A robot's elbow has a hollow motor shaft, and this part runs through it, turning with the joint's output: it shields the wires and brings the output angle to a sensor at the rear. Measured from its front end, a hub with a 17.05 mm bore holds it from 0 to 5.5 mm. The shaft around it has a 21 mm bore from 3 to 107.5 mm and spins at up to 3,800 rpm. A 17 × 26 × 5 bearing supports it from 115 to 120 mm, and must slide off rearward for service without loading the joint along its axis. Behind that, a sensor ring of 17 mm bore reaches to 126.5 mm and is held by an M2 set screw at 122.6 mm. A rubber grommet for a 14 mm hole sits in the front mouth and closes on the wires. The load is only the twist of the wires; 1,500 are needed a year.

The shaft's 21 mm bore and the grommet's 14 mm hole leave little choice: I make the tube Ø20 outside, which clears the spinning shaft by 0.5 mm all round, and 14 mm inside. It is turned from 6061, which is light and stiff enough for a load that is only the wires' twist.

Both ends step down to 16.98 mm. The front one is 5.5 mm long and is bonded into the hub, against a shoulder that sets its depth. The rear one is 13.5 mm long and takes the bearing and the sensor ring, with 1 mm to spare at the end of the 127.5 mm tube.

The rear shoulder lies at 114 mm, 1 mm short of the bearing. The bearing can float on its seat, so tolerances along the joint never press on it. On a plain seat it might not slide off for service: the ring's set screw dents the soft metal, and the raised edge can jam ring and bearing, which have only 0.02 mm of play. So the screw bears in a groove of Ø16.4 mm from 121.1 to 124.1 mm, which keeps the dent 0.29 mm below the seat and leaves a wall of 1.2 mm. The ring still sits on the seat at both sides of the groove, whose edges are chamfered by 0.2 mm so that neither ring nor bearing catches on them. The mouths are chamfered by 0.3 mm for the wires and the grommet.

The part in FreeCAD (millimetres):

```python
"""Cable tube 25."""

import FreeCAD as App
import Part
from FreeCAD import Vector

BEARING_PLAY = 0.02


class COUPLING_25:
    t = 6.5


class LARGE:
    plate = 6.5
    tube, tube_bore, tube_bearing = 20, 14, (17, 26, 5)
    tube_hub_t, tube_screw = 2, 2.5
    bridge_t = 4
    pillar_length = 20


TUBE_FLOAT = 1  # between the cable tube's shoulder and its bearing: the crossed roller bearing alone holds the output along the axis


class SCREW_GROOVE:  # under the sensor ring's set screw, which stands z behind the bearing
    d, width, z, edge = 16.4, 3, 2.6, 0.2


class READER:
    height, gap = 3.5, 0.5


class SIZE_25:
    """A joint size, with the heights that follow from its stack."""
    coupling, deck = COUPLING_25, LARGE
    out, deck_z = 70.5, 15
    face = -out - coupling.t  # the output flange's face
    top_z = deck_z + deck.plate  # the top of the rear plate
    bridge_z = top_z + deck.pillar_length
    tube_z = face + deck.tube_screw
    tube_length = bridge_z + deck.bridge_t + READER.height + READER.gap + 3.5 - tube_z


def outline(*corners):
    """A half section as (radius, z) points, from corners (diameter, z) or (diameter, z, chamfer)."""
    points, spots = [], [Vector(c[0] / 2, 0, c[1]) for c in corners]
    for n, (corner, here) in enumerate(zip(corners, spots)):
        beside = (spots[n - 1], spots[(n + 1) % len(spots)])
        points += [here + (p - here).normalize() * corner[2] for p in beside] if len(corner) > 2 else [here]
    return [(p.x, p.z) for p in points]


def revolved(points):
    """Revolves a half section about z."""
    corners = [Vector(r, 0, z) for r, z in points]
    half = Part.Face(Part.makePolygon(corners + corners[:1]))
    return half.revolve(Vector(0, 0, 0), Vector(0, 0, 1), 360)


def tube_hub_length(k):
    return k.tube_hub_t + 3.5


def cable_tube_outline(s):
    """Its bearing slides on and floats. The plate that holds the bearing lifts off rearward once the sensor ring is off; for that a groove keeps the dent of the ring's set screw below the rear seat."""
    k = s.deck
    seat, front, rear = k.tube_bearing[0] - BEARING_PLAY, tube_hub_length(k), s.bridge_z + k.bridge_t - k.tube_bearing[2] - TUBE_FLOAT - s.tube_z
    screw_z = rear + TUBE_FLOAT + k.tube_bearing[2] + SCREW_GROOVE.z
    low, high = screw_z - SCREW_GROOVE.width / 2, screw_z + SCREW_GROOVE.width / 2
    return outline((k.tube_bore, 0, 0.3), (seat, 0, 0.3), (seat, front), (k.tube, front), (k.tube, rear), (seat, rear),
                   (seat, low, SCREW_GROOVE.edge), (SCREW_GROOVE.d, low), (SCREW_GROOVE.d, high), (seat, high, SCREW_GROOVE.edge),
                   (seat, s.tube_length, 0.3), (k.tube_bore, s.tube_length, 0.3))


s = SIZE_25

result = revolved(cable_tube_outline(s))
Part.show(result)
```
